Two insulating blocks at each end of each of three transformer coils hold the windings endways in a short circuit, with 1 kN allowed on each block; that makes 12,000 a year. Measured sideways from the core leg, the secondary lies from 3 to 16 mm and the primary from 17 to 32 mm, with a 1 mm barrier between them that stands 10 mm beyond their ends. From winding end to yoke, or to a steel bridge level with it, is 20 mm, of which a squeezed felt takes 5 mm; the yoke with its clamps is 125 mm deep, and the cooling ducts, which must stay open, begin 73.5 mm ahead of and behind the coil's middle.

Each block must press on both windings at once and still let the barrier through. A bar with a groove does that: 25 mm wide, 15 mm high, with a groove 3 mm wide and 11 mm deep along its middle.

The height is what the felt leaves of the 20 mm. The groove gives the barrier 1 mm at each side and 1 mm at its edge, so the barrier never carries the push. Under the groove 4 mm of material joins the two halves.

Each half bears on its winding over 11 mm. If one winding takes all 1 kN, that is 1,000/(11 x 126) = 0.72 MPa, gentle on the strip's covering.

The length of 126 mm spans the yoke and both clamps, and ends 10.5 mm short of the ducts at front and rear.

The section is the same throughout, so I saw the blocks from pultruded glass-fibre bar. It insulates, and stays stiff in a hot coil.

The model, in FreeCAD:

```python
"""Coil block. Bears on the ends of both windings; the barrier stands in its groove."""

import FreeCAD as App
import Part
from FreeCAD import Vector

WINDOW_H = 250
WINDING_H = 210
BLOCK_W, BLOCK_L, GROOVE_W, GROOVE_H = 25, 126, 3, 11
FELT_GAP = 5
BLOCK_H = (WINDOW_H - WINDING_H) / 2 - FELT_GAP

block = Part.makeBox(BLOCK_W, BLOCK_L, BLOCK_H, Vector(-BLOCK_W / 2, -BLOCK_L / 2, -BLOCK_H))
groove = Part.makeBox(GROOVE_W, BLOCK_L, GROOVE_H, Vector(-GROOVE_W / 2, -BLOCK_L / 2, -GROOVE_H))

result = block.cut(groove)
Part.show(result)
```
